After each dose, this spring lifts the thumb lever of a hand pipette back to its upper stop. Positions are from the lever's pivot axis, with the lever at rest; forward is toward the thumb, down toward the foot.
- The pivot pin is 3 mm across. The lever's legs leave 9.5 mm between them there, and the housing's wall is 4.2 mm behind the axis.
- Push up on the lever's 2 mm cross pin, 12.9 mm forward and 1.8 mm up.
- React on a fixed bar: its upper face is 6.5 mm down and runs from 14.6 to 17.9 mm forward. A moving rack starts at 18 mm.
- The lever swings 14° down. At the thumb, 54 mm from the axis, give at least 1.5 N at the top and at most 3 N at the bottom.
- 20,000 a year, at 5 to 40 °C, in a housing wiped with 70% ethanol.

A leg spring coiled round the pivot pin needs no room of its own along the housing. Its two legs lie nearly parallel at rest, one under the cross pin and one on the bar, and the swing winds the coil tighter.

I use 1.2 mm stainless spring wire, with five and a half turns at 5 mm mean diameter. The coil is 8.1 mm long in the 9.5 mm gap. Its 3.8 mm bore stays wider than the pin as it winds up.

With the legs' own bending counted as 0.7 of a turn, the rate is 190,000 × 1.2⁴/(64 × 5 × 6.2) = 199 N mm per radian, or 3.5 N mm per degree. The spring is wound with the legs 30° further apart than they sit. That gives 30 × 3.5/54 = 1.9 N at the thumb at rest, and 44 × 3.5/54 = 2.9 N at the bottom.

Bending stress there is 32 × 154/(π × 1.2³) = 910 MPa, and the coil's curvature adds about a fifth on its inside.

CAD program (CadQuery, mm):

```python
"""Return spring, drawn as it sits with the lever at rest; free, its legs stand 30 degrees further apart.
The origin is on the pivot's axis, midway along the coil; x runs backward, y down.
PIVOT, BAR_X and BAR_Y are measured from a point 26 mm forward of that axis and 53.5 mm above it."""

from math import acos, asin, atan2, cos, degrees, radians, sin
import cadquery as cq

BAR_X = (8.1, 11.4)
BAR_Y = (60, 66)
PIVOT = (26, 53.5)
REST = 8
PIN_D = 2
SPRING_PIN_R = 13
RETURN_WIRE = 1.2
RETURN_COIL = 2.5


def turned(x, y, angle):
    a = radians(angle)
    return cq.Vector(x * cos(a) - y * sin(a), x * sin(a) + y * cos(a), 0)


def leg_spring(wire, coil, turns, first, last):
    """A wound spring between two leg tips, about its pin: wire, coil radius, pitch, wound angle, and each leg's root and tip."""
    start, end = (degrees(atan2(tip.y, tip.x) + side * acos(coil / tip.Length)) for tip, side in ((first, 1), (last, -1)))
    pitch, wound = wire + 0.05, (end - start) % 360 + 360 * turns
    rise = cq.Vector(0, 0, pitch * wound / 720)
    return wire, coil, pitch, wound, [(turned(coil, 0, start) - rise, first - rise), (turned(coil, 0, end) + rise, last + rise)]


def wound_spring(wire, coil, pitch, wound, legs):
    root = legs[0][0]
    helix = cq.Wire.makeHelix(pitch, -2 * root.z, coil, center=cq.Vector(0, 0, root.z)).rotate(
        cq.Vector(0, 0, 0), cq.Vector(0, 0, 1), degrees(atan2(root.y, root.x))
    )
    winding = (
        cq.Workplane(cq.Plane(origin=helix.positionAt(0), normal=helix.tangentAt(0)))
        .circle(wire / 2)
        .sweep(cq.Workplane(obj=helix), isFrenet=True)
    )
    spring = winding
    for root, tip in legs:
        end = winding.faces(cq.selectors.NearestToPointSelector(root.toTuple())).val()
        spring = spring.union(cq.Workplane(obj=cq.Solid.extrudeLinear(end, tip - root)))
    return spring


RETURN_TIPS = (turned(-14.5, -RETURN_COIL, REST - degrees(asin((RETURN_COIL + (PIN_D + RETURN_WIRE) / 2) / SPRING_PIN_R))),
               cq.Vector(sum(BAR_X) / 2 - PIVOT[0], BAR_Y[0] - RETURN_WIRE / 2 - PIVOT[1], 0))
RETURN_SPRING = leg_spring(RETURN_WIRE, RETURN_COIL, 5, *RETURN_TIPS)

result = wound_spring(*RETURN_SPRING)
```
